Two keys on the nose of a milling spindle turn the BT40 tool holder. We need 800 keys a year.

Distances are from the spindle's axis and from the front face of its nose.
- Nose: 83 mm across, with a socket mouth of 44.45 mm. A slot 15.92 mm wide and 5 mm deep crosses its face. In the slot's floor, 32.5 mm from the axis, is an M6 thread 16 mm deep for each key.
- Holder: its two slots are 16.1 mm wide and their floors lie 22.6 mm from the axis. Its flange is 63 mm across and starts 2 mm ahead of the nose. The key's drive faces are 15.9 mm apart and must reach 8 mm ahead of the nose.

The motor gives 18 N m, and in the worst case one key takes it all. The spindle runs at up to 12,000 rpm in cutting fluid and chips. Holders slide on and off up to a million times, and a worn key must be changed from the front.

The key has to carry 18 N m alone and keep its width through a million tool changes. Wear decides, not strength: at its inner end, 25 mm from the axis, the force is 18 N m / 0.025 m = 720 N. On the 5 × 13 mm of flank in the nose that is 11 MPa. The holder, which does the rubbing, bears on less: at the slot's side its flange ends 30.4 mm from the axis, so between the key's chamfers only 4.4 × 5.5 mm touch, at 30 MPa. That is still little for steel, but it rubs at every tool change. So the key is milled from 42CrMo4, hardened, and ground to 15.9 mm.

It is 13 mm high: 5 mm sit in the slot and 8 mm stand ahead of the nose, 5.5 mm of which drive the holder. It is 15 mm long and stands from 25 to 40 mm off the axis. That clears the floor of the holder's slot by 2.4 mm and stays inside the 83 mm nose.

One M6 socket screw holds it, so it comes off from the front. The head sits in a counterbore 6.2 mm deep, 0.2 mm below the surface. The counterbore is 10.5 mm wide and leaves 2.25 mm of steel at the ends. The front edges have 0.5 mm chamfers to lead the holder on.

CAD program (build123d, mm):

```python
"""Drive key.

Its seat is on z = 0, 5 mm behind the nose's front face, and z points forward, out of the nose.
The origin lies 32.5 mm from the spindle's axis, and x points away from that axis.
"""

from build123d import *

EDGE = 0.5
M6_CLEAR = 6.6
KEY_W = 15.9
KEY_L = 15
KEY_H = 13
KEY_EDGE = 1
KEY_HEAD_ROOM = (10.5, 6.2)
UP = (Align.CENTER, Align.CENTER, Align.MIN)


def counterbored_hole(d, head_room, depth):
    Hole(d / 2, depth)
    Hole(head_room[0] / 2, head_room[1])


with BuildPart() as key:
    Box(KEY_L, KEY_W, KEY_H, align=UP)
    chamfer(key.edges().filter_by(Axis.Z), KEY_EDGE)
    chamfer(key.edges().group_by(Axis.Z)[-1], EDGE)
    with Locations((0, 0, KEY_H)):
        counterbored_hole(M6_CLEAR, KEY_HEAD_ROOM, KEY_H)

result = key.part
```
